Design the shaft of a servo motor that drives a robot's shoulder through a gearbox. Positions are in mm from its drive end.

- Gearbox clamp hub: bore 14, at 4 to 20.
- Rubber lip seal for a 15 mm shaft: 27.5 to 34.5.
- Fixed bearing 15 x 35 x 11: 38 to 49, with a circlip in front.
- Magnet rotor, bore 18, bonded: 74 to 159; fitted from the drive end.
- Brake hub, bore 14: 185 to 201, with a 5 x 5 x 12 key and a circlip behind.
- Floating bearing 12 x 28 x 8: 214.5 to 222.5.
- Encoder hub, bore 8: 228 to 262, with an M3 set screw at 258.5.
- Torque 8.7 N m peak, brake 3 N m, 6,000 rpm, up to 100 °C.
- 600 a year.

Everything slides on from one end or the other, so the diameters step down both ways from a 22 mm collar at 159 to 167 mm. The rotor stops against its front. Behind it an 18 mm length ends in the shoulder for the brake hub.

The shaft is turned from 42CrMo4, which can be hardened locally. At 6,000 rpm the seal's lip runs at π × 0.015 × 100 = 4.7 m/s, so its track is induction hardened. The journals are then ground, to 15.01 and 12.01 mm for a light press in the bearings and 13.99 mm for the clamp hub.

The clamped end is the thinnest section under full torque: 16 × 8,700 / (π × 13.99³) = 16 MPa. The rotor's seat is 0.04 mm under its bore, as room for adhesive. A keyway 3 mm deep drives the brake, and a 0.5 mm flat takes the encoder's set screw. The length is 264 mm.

The part in build123d (millimetres):

```python
"""Motor shaft."""

from build123d import *

FLANGE_V = 156
SHAFT_END_D = 14
SHAFT_END_L = 30
STATOR_V = 200
STATOR_L = 85
ROTOR_BORE = 18
SHAFT_COLLAR_D = 22
SHIELD_V = 340
SHIELD_T = 12
REAR_BEARING_SINK = 0.5  # in the shield: room for the outer ring to float toward the brake
FRONT_BEARING, FRONT_BEARING_V, REAR_BEARING = (15, 35, 11), 164, (12, 28, 8)  # 6202 and 6001
SHAFT_CLIP_D = 14.3
SHAFT_CLIP_W = 1.1
BRAKE_V = 311
BRAKE_BORE = 14
BRAKE_HUB_L = 16
BRAKE_CLIP_D = 13.4  # groove to DIN 471 behind the brake's hub
KEY_W, KEY_L, KEY_DEPTH = 5, 12, 3  # DIN 6885 A
ENCODER_BORE = 8
ENCODER_L = 27
ENCODER_COLLAR = 7
ENCODER_GAP = 2
SHAFT_FLAT, SHAFT_FLAT_L = 0.5, 6
LEAD_IN, SLIP, PRESS = 0.5, 0.04, 0.02  # chamfer; play and interference on a diameter
SHAFT_V = FLANGE_V - SHAFT_END_L
JOURNALS = (FRONT_BEARING[0] + PRESS / 2, REAR_BEARING[0] + PRESS / 2, SHAFT_END_D - 0.01)  # m5 under the bearings, h7 in the clamp hub
SHAFT_TAIL = SHIELD_V + SHIELD_T + ENCODER_GAP + ENCODER_L + ENCODER_COLLAR + 2
SET_SCREW_V = SHAFT_TAIL - 2 - ENCODER_COLLAR / 2
REAR_BEARING_V = SHIELD_V + REAR_BEARING_SINK
BRAKE_CLIP_V = BRAKE_V + BRAKE_HUB_L


def outline(*points):
    """A closed outline through (x, y); a third number rounds that corner, or chamfers it if negative."""
    with BuildSketch() as shape:
        with BuildLine():
            Polyline(*[p[:2] for p in points], close=True)
        make_face()
        for x, y, edge in (p for p in points if len(p) == 3):
            corner = shape.vertices().sort_by_distance((x, y, 0))[0]
            fillet(corner, edge) if edge > 0 else chamfer(corner, -edge)
    return shape.sketch


def half_section(*points):
    """The half section of a round piece through (diameter, z), corners as for outline."""
    return Plane.XZ * outline(*[(d / 2, *rest) for d, *rest in points])


def shaft_section(stock=0.0):
    """z = 0 is the drive end; stock lies on the journals, which are ground."""
    front, rear, end = (d + 2 * stock for d in JOURNALS)
    rotor, brake, tail = ROTOR_BORE - SLIP, BRAKE_BORE - SLIP / 2, ENCODER_BORE - SLIP / 2
    clip, seat, collar, encoder = FRONT_BEARING_V - SHAFT_CLIP_W, FRONT_BEARING_V + FRONT_BEARING[2], STATOR_V + STATOR_L, REAR_BEARING_V + REAR_BEARING[2] + 2
    points = [(0, SHAFT_V), (end, SHAFT_V, -0.8), (end, FLANGE_V - 4), (front, FLANGE_V - 2), (front, clip), (SHAFT_CLIP_D, clip), (SHAFT_CLIP_D, FRONT_BEARING_V),
              (front, FRONT_BEARING_V), (front, seat), (rotor, seat, -0.3), (rotor, collar), (SHAFT_COLLAR_D, collar), (SHAFT_COLLAR_D, collar + 8, -LEAD_IN),
              (ROTOR_BORE, collar + 8), (ROTOR_BORE, BRAKE_V), (brake, BRAKE_V), (brake, BRAKE_CLIP_V), (BRAKE_CLIP_D, BRAKE_CLIP_V), (BRAKE_CLIP_D, BRAKE_CLIP_V + SHAFT_CLIP_W),
              (brake, BRAKE_CLIP_V + SHAFT_CLIP_W), (brake, REAR_BEARING_V, -0.3), (rear, REAR_BEARING_V), (rear, encoder, -LEAD_IN), (tail, encoder),
              (tail, SHAFT_TAIL, -LEAD_IN), (0, SHAFT_TAIL)]
    return half_section(*[(d, v - SHAFT_V, *edge) for d, v, *edge in points])


with BuildPart() as shaft:
    revolve(shaft_section(), Axis.Z)
    with BuildSketch(Plane.YZ.offset(BRAKE_BORE / 2 - KEY_DEPTH)):
        with Locations((0, BRAKE_V + BRAKE_HUB_L / 2 - SHAFT_V)):
            SlotOverall(KEY_L, KEY_W - PRESS, rotation=90)  # P9
    extrude(amount=KEY_W, mode=Mode.SUBTRACT)
    with Locations((ENCODER_BORE - SHAFT_FLAT, 0, SET_SCREW_V - SHAFT_V)):
        Box(ENCODER_BORE, ENCODER_BORE, SHAFT_FLAT_L, mode=Mode.SUBTRACT)

result = shaft.part
```
